A robot's tool flange has to carry a hollow suction stem that stands parallel to the flange axis but 39 mm to one side, and feed it with vacuum. From the centre of the flange face, the flange offers a 20 mm recess with 4 mm free over the screw heads in it, four M5 threads on a 31.5 mm circle at 45°, a 5 mm pin that stands out 6.5, 15.75 away on the side opposite the stem, and a 2.1 mm vacuum hole 15.75 toward the stem. The stem has an M8 thread 8 long, seats 53 mm out and ends at 110, where 30 N may push sideways; a plugged M5 port for an outside hose is also wanted. Make 100 a year, for 0.8 bar of vacuum.

An L in one piece avoids a joint that could leak or turn. I mill it from 6061 flat bar, 33 wide: a 10 mm plate on the flange and a 16 mm leg for the stem, with a 7 mm radius between them. The side push gives 3.3 N m, or about 12 MPa in the plate across its screw holes.

A spigot of 19.98 × 3 centres it and the pin clocks it. The M5 heads are sunk within the plate, but their counterbores leave only 0.9 mm to its sides.

The vacuum way is three straight drillings. One rises from the flange, sealed by a small O-ring in a seat 0.8 deep. One crosses the plate from the leg's chamfered corner, where a 4 mm spot gives the drill a flat start, and is plugged. The third goes in through the stem's threaded hole. The M5 port opens from the leg's outer face at 34 mm.

The part in build123d (millimetres):

```python
"""Tool bracket."""

import math
from build123d import *

CORE = {3: 2.5, 4: 3.3, 5: 4.2, 6: 5, 8: 6.8, 10: 8.5}
CLEAR = {3: 3.4, 4: 4.5, 5: 5.5, 6: 6.6, 8: 9, 10: 11}
CUT = Mode.SUBTRACT


def outline(*corners):
    """A polygon as a face; a corner (x, y, r) is rounded."""
    points, runs = [Vector(c[0], c[1]) for c in corners], []
    for k, corner in enumerate(corners):
        here = points[k]
        if len(corner) < 3 or not corner[2]:
            runs.append((here,))
            continue
        back, ahead = (points[k - 1] - here).normalized(), (points[(k + 1) % len(points)] - here).normalized()
        half, r = math.acos(back.dot(ahead)) / 2, corner[2]
        runs.append((here + back * (r / math.tan(half)), here + (back + ahead).normalized() * (r / math.sin(half) - r), here + ahead * (r / math.tan(half))))
    edges = []
    for run, following in zip(runs, runs[1:] + runs[:1]):
        if len(run) == 3:
            edges.append(Edge.make_three_point_arc(*run))
        if (run[-1] - following[0]).length > 1e-6:
            edges.append(Edge.make_line(run[-1], following[0]))
    face = Face(Wire(edges))
    return face if face.normal_at().Z > 0 else -face


def prism(face, z0, z1, on=Plane.XY, taper=0):
    """The face extruded from z0 to z1 over a plane; with taper it narrows on the way."""
    face = on * face.moved(Location((0, 0, z0)))
    if not taper:
        return Solid.extrude(face, on.z_dir * (z1 - z0))
    return Solid.extrude_taper(face if z1 > z0 else -face, on.z_dir * (z1 - z0), taper)


def rod(d, z0, z1, at=(0, 0), on=Plane.XY):
    return on * Solid.make_cylinder(d / 2, abs(z1 - z0), Plane((*at, min(z0, z1))))


def turned(profile, at=(0, 0), on=Plane.XY):
    """A profile of (diameter, z) corners, revolved."""
    section = Plane.XZ * outline(*[(c[0] / 2, *c[1:]) for c in profile])
    return on * Solid.revolve(section, 360, Axis.Z).moved(Location((*at, 0)))


def circle_of(count, d, start=0, at=(0, 0)):
    return [(at[0] + d / 2 * math.cos(a), at[1] + d / 2 * math.sin(a)) for a in (math.radians(start + 360 * k / count) for k in range(count))]


def both(value):
    return (-value, value)


def drilled(d, points, z0, z1, on=Plane.XY):
    add([rod(d, z0, z1, p, on) for p in points], mode=CUT)


ALONG_X = Plane.YZ  # sketch x, y are the piece's y, z
ALONG_Y = Plane(origin=(0, 0, 0), x_dir=(0, 0, 1), z_dir=(0, 1, 0))  # sketch x, y are the piece's z, x
ACROSS = Plane.XZ  # sketch x, y are the piece's x, z; it rises toward -y
AIR_D = 2.1
TOOL_HOLES = circle_of(4, 31.5, 45)
TOOL_PIN = (0, -15.75)
FLANGE_RECESS = 20
TOOL_AIR = (0, -TOOL_PIN[1])
TOOL_W, TOOL_T, TOOL_REAR, TOOL_REACH, TOOL_LEG, TOOL_DROP = 33, 10, -20, 39, 16, 53
TOOL_SIDE = ((TOOL_REAR, 0), (TOOL_REACH - 2, 0), (TOOL_REACH + TOOL_LEG / 2, 10), (TOOL_REACH + TOOL_LEG / 2, TOOL_DROP), (TOOL_REACH - TOOL_LEG / 2, TOOL_DROP), (TOOL_REACH - TOOL_LEG / 2, TOOL_T, 7), (TOOL_REAR, TOOL_T))
TOOL_POINT, TOOL_PORT_Z = (12, 10), 34  # the leg's corners are cut off this high and this wide
TOOL_SPIGOT, TOOL_SPIGOT_L, TOOL_SINK, TOOL_SEAT = FLANGE_RECESS - 0.02, 3, 9, 4.8
TOOL_RING_SEAT = 5.1
TOOL_RING_DEPTH = 0.8
TOOL_WAY, TOOL_WAY_Z, TOOL_WAY_END, TOOL_WAY_MOUTH, TOOL_WAY_SPOT = 2.6, 7, 14.5, 42.5, 4  # the air ways
LEG_WAY, LEG_WAY_Y, LEG_WAY_END = 3.5, 37.4, 6.5

half, (high, wide) = TOOL_W / 2, TOOL_POINT
with BuildPart() as p:
    add(prism(outline(*TOOL_SIDE), -half, half, ALONG_X))
    add([prism(outline((side * half, TOOL_DROP - high), (side * half, TOOL_DROP), (side * (half - wide), TOOL_DROP)), -60, 0, ACROSS) for side in both(1)], mode=CUT)
    add(rod(TOOL_SPIGOT, -TOOL_SPIGOT_L, 0))
    drilled(CLEAR[5], TOOL_HOLES, 0, TOOL_T)
    drilled(TOOL_SINK, TOOL_HOLES, TOOL_SEAT, TOOL_T)
    drilled(5, [TOOL_PIN], 0, 7)
    drilled(8, [(0, TOOL_REACH)], TOOL_DROP, TOOL_DROP - 10)
    add(turned([(0, TOOL_DROP), (CORE[8], TOOL_DROP), (CORE[8], TOOL_PORT_Z - 4), (0, TOOL_PORT_Z - 5.2)], (0, TOOL_REACH)), mode=CUT)
    drilled(5, [(TOOL_PORT_Z, 0)], TOOL_REACH, TOOL_REACH + TOOL_LEG, ALONG_Y)
    drilled(TOOL_RING_SEAT, [TOOL_AIR], 0, TOOL_RING_DEPTH)
    drilled(AIR_D, [TOOL_AIR], 0, TOOL_WAY_Z)
    for d, end in ((TOOL_WAY_SPOT, TOOL_WAY_MOUTH), (TOOL_WAY, TOOL_WAY_END)):
        drilled(d, [(TOOL_WAY_Z, 0)], TOOL_REACH + TOOL_LEG, end, ALONG_Y)
    drilled(LEG_WAY, [(0, LEG_WAY_Y)], TOOL_PORT_Z, LEG_WAY_END)

result = p.part
```
